This piece carries a servo motor on a robot arm and holds its front bearing. Positions are (across, up) from the shaft axis; depths run back from the mounting face.
- Arm: FF100 flange, pilot 80 j6 x 3, four 7 mm holes on a 100 mm circle at 45°. M6 screws with 11 mm washers, tightened from behind.
- Bearing 47 x 14, front face at 11.5, free to slide 1 mm forward to a DIN 472 circlip. A wave spring behind it, 2.4 high, 46.5/40.5.
- Stator at 38: 95 mm square, centring bore 86 x 2 deep; four M5 screws at (42, 21), repeated every 90°, ending at 12.5; one 2.5 mm spring pin at (43.5, -25.8).
- Coil end: radius 27.3 to 39.9, reaching forward to 18.5. Rotor, radius 19.7, reaching forward to 31.2.
- Loads: 526 N on the bearing, 12 N m, 4.5 kN a screw.
- IP64 outside; 20,000 a year.

Flange, bearing seat and stator joint belong in one piece, so that few fits lie between pilot and rotor. I die-cast it in A380 and machine the fits, joint faces and holes. The bearing hub reaches back inside the coil end to 30.4 mm, 0.8 mm short of the rotor. Its wall is about 3 mm, and four ribs tie its root to the shell.

A recess in the front and a room behind leave a 3.5 mm web between them, so the casting has no thick centre. The flange is 10 mm thick and cored from behind. Corner flutes 18 mm deep with a 6 mm radius clear the 11 mm washers.

The M5 threads sit in bosses that start 22 mm deep, which gives the screws 9.5 mm of engagement. Four short spigot arcs, 1.8 mm high, centre the stator. The bearing bore is the datum from which the pilot is ground, true within 0.02 mm.

CAD program (FreeCAD, mm):

```python
"""Front shield. Z = 0 is the mounting face and +Z points forward, so depths are negative; X runs across, Y up."""

import math
import FreeCAD as App
import Part
from FreeCAD import Vector

FRONT_L = 38
FRONT_W = 95
EDGE_R = 2
FRONT_FLUTE = (18, 6)  # depth, radius: room for M6 washers to ISO 7092
FLANGE_DRAFT = 1.2
FRONT_DRAFT = 0.9
ROOM_DRAFT = 2
DEEP_DRAFT = 1.3
PIN_DRAFT = 2
BOSS_DRAFT = 1
STOCK, BORE_STOCK = 0.5, 0.35  # on the cast faces that are machined, and at the mouth of a cored bore
BREAK = 0.5  # lead-in chamfers
DIAGONALS = (45, 135, 225, 315)
FLANGE_W, FLANGE_T, FLANGE_CORNER, FLANGE_BLEND = 96, 10, 11, 1.2
BOLT_CIRCLE, BOLT_HOLE, BOLT_SINK = 100, 7, 9
PILOT_D, PILOT_H = 80, 3
RECESS_D, RECESS_DEPTH, RECESS_R, RECESS_DRAFT = 75.5, 8, 2.5, 4
HUB_D, HUB_FACE = 54, 1
FRONT_BEARING = (20, 47, 14)  # 6204: bore, outside, width
FRONT_BEARING_DEPTH = 11.5
FRONT_FLOAT = 1  # to the circlip; the lengths of frame and rotor use 0.6 of it at most
WAVE_H = 2.4
X_FRONT_BEARING = -FRONT_BEARING_DEPTH - FRONT_BEARING[2]
X_CLIP = FRONT_FLOAT - FRONT_BEARING_DEPTH
FRONT_SEAT_DEPTH = WAVE_H - X_FRONT_BEARING
CLIP_GROOVE_D, CLIP_GROOVE_W, CLIP_T = 49.5, 1.85, 1.75  # DIN 472, 47 x 1.75
FRONT_FLOOR, HUB_END, HUB_END_D, HUB_END_R, HUB_HOLE = 11.5, 30.4, 52.4, 1.5, 41
TRENCH_R, TRENCH_FLOOR = 40, 4  # round the back of the recess
EAR_CORE_AT, EAR_CORE_D = (43.5, 32.8), 4.8
RIB_W, RIB_H = 3.5, 4
ROOM_R, ROOM_W, ARM_W, ARM_R, CAST_R = 41.3, 87.4, 52, 3, 1
SPIGOT_D, SPIGOT_H, SPIGOT_PLAY, SPIGOT_ARC = 86, 1.8, 0.06, 11
PIN_AT, PIN_BOSS_D, PIN_HOLE_DEPTH = (43.5, -25.8), 6, 6.5  # a spring pin clocks this shield to the stator and earths it through the stator
SPRING_PIN_D = 2.5
TIE_AT = (42, 21)
TIE_D = 5
TIE_HOLE = 5.5
TIE_BOSS_D = 9
TIE_BOSS_DEPTH = 22
TIE_THREAD = 12
PITCH = {3: 0.5, 4: 0.7, 5: 0.8, 6: 1}
DRILL_POINT = 140


def tan(degrees):
    return math.tan(math.radians(degrees))


def polar(radius, degrees):
    return radius * math.cos(math.radians(degrees)), radius * math.sin(math.radians(degrees))


def pinwheel(point, count=4):
    """A point and its images at even steps round the axis."""
    return [polar(math.hypot(*point), math.degrees(math.atan2(point[1], point[0])) + k * 360 / count) for k in range(count)]


def diagonal(circle):
    return [polar(circle / 2, angle) for angle in DIAGONALS]


def tap_drill(size):
    return round(size - PITCH[size], 1)


def drill_depth(size, thread):
    """Full-diameter depth under a blind thread."""
    return thread + 3 * PITCH[size]


def point_length(diameter):
    return diameter / 2 / tan(DRILL_POINT / 2)


TIE_HOLES = pinwheel(TIE_AT)


def round_piece(points, rounds=()):
    """A round piece from its half section (radius, Z); rounds: (corner's number, radius)."""
    points, rounds = [Vector(r, 0, z) for r, z in points], dict(rounds)
    corners = []
    for i, corner in enumerate(points):
        if i not in rounds:
            corners.append([corner])
            continue
        back = (points[i - 1] - corner).normalize()
        ahead = (points[(i + 1) % len(points)] - corner).normalize()
        half = back.getAngle(ahead) / 2
        reach = rounds[i] / math.tan(half)
        middle = (back + ahead).normalize() * (rounds[i] / math.sin(half) - rounds[i])
        corners.append([corner + back * reach, corner + middle, corner + ahead * reach])
    edges = []
    for i, corner in enumerate(corners):
        if len(corner) == 3:
            edges.append(Part.Arc(*corner).toShape())
        edges.append(Part.makeLine(corner[-1], corners[(i + 1) % len(corners)][0]))
    return Part.Face(Part.Wire(edges)).revolve(Vector(0, 0, 0), Vector(0, 0, 1), 360)


def drafted(outline, start, end, angle):
    """The outline at Z = start, drawn to Z = end with draft; a negative angle widens it on the way.

    An outline lists its corners counterclockwise: (centre, radius, first angle, last angle).
    Hollow corners turn clockwise, sharp ones have no radius.
    """
    inset = abs(end - start) * tan(angle)
    corners = []
    for (x, y), radius, first, last in outline:
        middle = (first + last) / 2
        corner = []
        for z, d in ((start, 0), (end, inset)):
            if radius:
                r, angles = radius - (d if last > first else -d), (first, middle, last)
            else:
                r, angles = -d / math.cos(math.radians((last - first) / 2)), (middle, middle, middle)
            corner.append([Vector(x + dx, y + dy, z) for dx, dy in (polar(r, a) for a in angles)])
        corners.append(corner)
    faces, rims = [], ([], [])
    for i, (near, far) in enumerate(corners):
        (x, y), radius, first, last = outline[i]
        if radius:
            side = Part.makeLine(near[0], far[0])
            faces.append(side.revolve(Vector(x, y, 0), Vector(0, 0, last - first), abs(last - first)))
            rims[0].append(Part.Arc(*near).toShape())
            rims[1].append(Part.Arc(*far).toShape())
        next_near, next_far = corners[(i + 1) % len(corners)]
        if near[2].distanceToPoint(next_near[0]) > 1e-6:
            faces.append(Part.Face(Part.makePolygon([near[2], next_near[0], next_far[0], far[2], near[2]])))
            rims[0].append(Part.makeLine(near[2], next_near[0]))
            rims[1].append(Part.makeLine(far[2], next_far[0]))
    faces += [Part.Face(Part.Wire(rim)) for rim in rims]
    shell = Part.makeShell(faces)
    if shell.Volume < 0:
        shell.reverse()
    return Part.makeSolid(shell)


def turned(shape, angles=(0, 90, 180, 270)):
    """Copies of a shape, turned round the axis."""
    return [shape.rotated(Vector(0, 0, 0), Vector(0, 0, 1), angle) for angle in angles]


def from_behind(cutter, points, z):
    """Copies of a cutter that run up from Z = z."""
    flipped = cutter.rotated(Vector(0, 0, 0), Vector(1, 0, 0), 180)
    return [flipped.translated(Vector(x, y, z)) for x, y in points]


def four_arms(corners):
    """The whole outline from the corners of its first quarter."""
    return [(pinwheel(centre)[k], radius, first + 90 * k, last + 90 * k) for k in range(4) for centre, radius, first, last in corners]


def rectangle(length, width, radius=0):
    x, y = length / 2 - radius, width / 2 - radius
    return [((x, -y), radius, -90, 0), ((x, y), radius, 0, 90), ((-x, y), radius, 90, 180), ((-x, -y), radius, 180, 270)]


def body_outline(width, flute_depth, flute_r):
    """The square with a round flute in each corner."""
    flute = width / 2 - flute_depth + flute_r
    return four_arms(rectangle(width, width - 2 * flute_depth, EDGE_R)[:2] + [((flute, flute), flute_r, -90, -180)])


def flange_outline():
    x, y = FLANGE_W / 2, FLANGE_W / 2 - FLANGE_CORNER
    return four_arms([((x, -y), 0, -45, 0), ((x, y), 0, 0, 45)])


def room_outline():
    """A round room, opened into the four arms of the body."""
    y = ARM_W / 2 + ARM_R
    x = math.sqrt((ROOM_R + ARM_R) ** 2 - y ** 2)
    meet = math.degrees(math.atan2(y, x))
    return four_arms(rectangle(ROOM_W, ARM_W, ARM_R)[:2] + [
        ((x, y), ARM_R, -90, meet - 180),
        ((0, 0), ROOM_R, meet, 90 - meet),
        ((y, x), ARM_R, -90 - meet, -180),
    ])


def trench_outline(length, width):
    """The end of an arm, outside the circle round the recess."""
    y = width / 2 - CAST_R
    x = math.sqrt((TRENCH_R + CAST_R) ** 2 - y ** 2)
    meet = math.degrees(math.atan2(y, x))
    return rectangle(length, width, ARM_R)[:2] + [
        ((x, y), CAST_R, 90, 180 + meet),
        ((0, 0), TRENCH_R, meet, -meet),
        ((x, -y), CAST_R, 180 - meet, 270),
    ]


def corner_bosses(screw, diameter, start, count=4):
    """Bosses round screws or pins, filled out into the corners of the room's arms."""
    boss = drafted(rectangle(2 * diameter, 2 * diameter, diameter / 2), start, 0, -BOSS_DRAFT)
    boss = boss.translated(Vector(screw[0] + diameter / 2, screw[1] + math.copysign(diameter / 2, screw[1]), 0))
    return turned(boss, [k * 360 / count for k in range(count)])


def spigot_arcs(start, end):
    outer, inner = SPIGOT_D / 2 + STOCK, ROOM_R + 0.2
    inset = (start - end) * tan(RECESS_DRAFT)
    ring = round_piece([(inner, start), (outer, start), (outer - inset, end), (inner + inset, end)])
    half = SPIGOT_ARC / 2
    wedge = drafted([((0, 0), 0, 90 + half, 270 - half), (polar(SPIGOT_D, -half), 0, -90 - half, 0), (polar(SPIGOT_D, half), 0, 0, 90 + half)],
                    start, end, RECESS_DRAFT)
    return turned(ring.common(wedge), DIAGONALS)


def cast_spigot(diameter, height):
    """A full spigot with its stock, on the cast face at Z = STOCK."""
    r, top = diameter / 2 + STOCK, height + STOCK
    return round_piece([(0, 0), (r + 2, 0), (r + 2, STOCK), (r + 0.1, STOCK), (r + 0.1 - height * tan(RECESS_DRAFT), top), (0, top)], [(3, CAST_R)])


def core_pin(diameter, depth, tip=0.8, angle=PIN_DRAFT):
    """Cutter for a cored hole that runs down from Z = 0."""
    return round_piece([(0, 0), (diameter / 2, 0), (diameter / 2 - depth * tan(angle), -depth), (0, -depth)], [(2, tip)] if tip else ())


def tapped_hole(size, thread, depth=None):
    """Cutter for a blind tapped hole that runs down from Z = 0; the thread is drawn at its major diameter."""
    core, depth = tap_drill(size) / 2, depth or drill_depth(size, thread)
    return round_piece([(0, 0), (size / 2, 0), (size / 2, -thread), (core, -thread), (core, -depth), (0, -depth - point_length(2 * core))])


def pin_hole():
    """Cutter for a spring pin's drilled hole, which runs down from Z = 0."""
    return round_piece([(0, 0), (SPRING_PIN_D / 2, 0), (SPRING_PIN_D / 2, -PIN_HOLE_DEPTH), (0, -PIN_HOLE_DEPTH - point_length(SPRING_PIN_D))])


def front_shield_casting():
    outer, inner, end = RECESS_D / 2, HUB_D / 2, -FRONT_L - STOCK
    shrunk = 2 * (-end - FRONT_FLOOR) * tan(ROOM_DRAFT) + 0.2
    flange = drafted(flange_outline(), STOCK, -FLANGE_T, FLANGE_DRAFT)
    flange = flange.makeFillet(FLANGE_BLEND, [e for e in flange.Edges if e.CenterOfMass.z < -FLANGE_T + 0.01])
    body = drafted(body_outline(FRONT_W, *FRONT_FLUTE), FLANGE_BLEND - FLANGE_T, end, FRONT_DRAFT)
    casting = flange.fuse(body).removeSplitter()
    casting = casting.fuse(cast_spigot(PILOT_D, PILOT_H)).removeSplitter()
    # Front recess round the bearing hub
    casting = casting.cut(round_piece([(0, PILOT_H + STOCK), (outer, PILOT_H + STOCK), (outer - (PILOT_H + STOCK + RECESS_DEPTH) * tan(RECESS_DRAFT), -RECESS_DEPTH),
                                       (inner + RECESS_DEPTH * tan(RECESS_DRAFT), -RECESS_DEPTH), (inner, STOCK - HUB_FACE), (0, STOCK - HUB_FACE)],
                                      [(2, RECESS_R), (3, RECESS_R)]))
    # Room for the front coil ends, round the hub, its ribs and the bosses of the tie screws
    room = drafted(room_outline(), end, -FRONT_FLOOR, ROOM_DRAFT)
    trench = drafted(trench_outline(ROOM_W - shrunk, ARM_W - shrunk), -FRONT_FLOOR, -TRENCH_FLOOR, ROOM_DRAFT)
    trench = trench.makeFillet(0.6, [e for e in trench.Edges if e.CenterOfMass.z > -TRENCH_FLOOR - 0.01])
    room = room.fuse(turned(trench)).removeSplitter()
    root = HUB_END_D / 2 + (HUB_END - FRONT_FLOOR) * tan(ROOM_DRAFT)
    room = room.cut(round_piece([(0, 0), (root + 3, 0), (root + 3, -FRONT_FLOOR), (root, -FRONT_FLOOR), (HUB_END_D / 2, -HUB_END), (0, -HUB_END)],
                                [(3, 1.5), (4, HUB_END_R)]))
    rib = drafted(rectangle(ROOM_R - root + 4, RIB_W), -FRONT_FLOOR - RIB_H, -FRONT_FLOOR, -RECESS_DRAFT)
    room = room.cut(turned(rib.translated(Vector((root + ROOM_R) / 2, 0, 0)), DIAGONALS))
    room = room.cut(corner_bosses(TIE_AT, TIE_BOSS_D, -TIE_BOSS_DEPTH))
    room = room.cut(corner_bosses(PIN_AT, PIN_BOSS_D, end, 1)).removeSplitter()
    casting = casting.cut(room).removeSplitter()
    casting = casting.fuse(spigot_arcs(end, end - SPIGOT_H)).removeSplitter()
    # channels and cored leads for the tie screws
    casting = casting.cut(from_behind(core_pin(TIE_HOLE + 1.2, -end - TIE_BOSS_DEPTH, 0), TIE_HOLES, end))
    casting = casting.cut(from_behind(core_pin(tap_drill(TIE_D) - 0.2, drill_depth(TIE_D, TIE_THREAD)), TIE_HOLES, -TIE_BOSS_DEPTH))
    # cores in the backs of the ears
    ears = [p for side in (-1, 1) for p in pinwheel((EAR_CORE_AT[0], side * EAR_CORE_AT[1]))]
    casting = casting.cut(from_behind(core_pin(EAR_CORE_D, FLANGE_T - TRENCH_FLOOR), ears, -FLANGE_T))
    # Cored bearing bore and mounting holes
    bore, floor = FRONT_BEARING[1] / 2 - BORE_STOCK, -FRONT_SEAT_DEPTH + STOCK
    casting = casting.cut(round_piece([(0, 0), (bore, 0), (bore + floor * tan(DEEP_DRAFT), floor), (HUB_HOLE / 2 - STOCK, floor),
                                       (HUB_HOLE / 2 - STOCK - 0.2, -HUB_END), (0, -HUB_END)], [(2, CAST_R)]))
    casting = casting.cut(from_behind(core_pin(BOLT_HOLE - STOCK, FLANGE_T + STOCK, 0), diagonal(BOLT_CIRCLE), -FLANGE_T))
    return casting.removeSplitter()


def spigot_cut(face, way):
    """What is turned off a shield's joint face at Z = face; its spigot stands toward way."""
    r, top = (SPIGOT_D - SPIGOT_PLAY) / 2, face + way * SPIGOT_H
    return round_piece([(FLANGE_W, face), (r, face), (r, top - way * 0.3), (r - 0.3, top), (ROOM_R - 2, top), (ROOM_R - 2, top + way * 2), (FLANGE_W, top + way * 2)])


pilot, bore, clip = PILOT_D / 2, FRONT_BEARING[1] / 2, X_CLIP + CLIP_T - CLIP_GROOVE_W
shield = front_shield_casting()
shield = shield.cut(round_piece([(FLANGE_W, 0), (pilot, 0), (pilot, PILOT_H - BREAK), (pilot - BREAK, PILOT_H), (0, PILOT_H), (0, PILOT_H + 2), (FLANGE_W, PILOT_H + 2)]))
shield = shield.cut(round_piece([(0, 0), (HUB_D / 2 + 2, 0), (HUB_D / 2 + 2, -HUB_FACE), (bore + BREAK, -HUB_FACE), (bore, -HUB_FACE - BREAK),
                                 (bore, clip + CLIP_GROOVE_W), (CLIP_GROOVE_D / 2, clip + CLIP_GROOVE_W), (CLIP_GROOVE_D / 2, clip), (bore, clip),
                                 (bore, -FRONT_SEAT_DEPTH), (HUB_HOLE / 2, -FRONT_SEAT_DEPTH), (HUB_HOLE / 2, -HUB_END), (0, -HUB_END)]))
shield = shield.cut(spigot_cut(-FRONT_L, -1)).removeSplitter()
shield = shield.makeChamfer(BREAK, [e for e in shield.Edges if isinstance(e.Curve, Part.Line) and all(abs(v.Z) < 0.01 for v in e.Vertexes)])
sink = (BOLT_SINK - BOLT_HOLE) / 2
bolt_hole = round_piece([(0, 0), (BOLT_SINK / 2, 0), (BOLT_HOLE / 2, -sink), (BOLT_HOLE / 2, -FLANGE_T), (0, -FLANGE_T)])
shield = shield.cut([bolt_hole.translated(Vector(x, y, 0)) for x, y in diagonal(BOLT_CIRCLE)])
shield = shield.cut(from_behind(tapped_hole(TIE_D, TIE_THREAD), TIE_HOLES, -TIE_BOSS_DEPTH))
shield = shield.cut(from_behind(pin_hole(), [PIN_AT], -FRONT_L))

result = shield.removeSplitter()
Part.show(result)
```
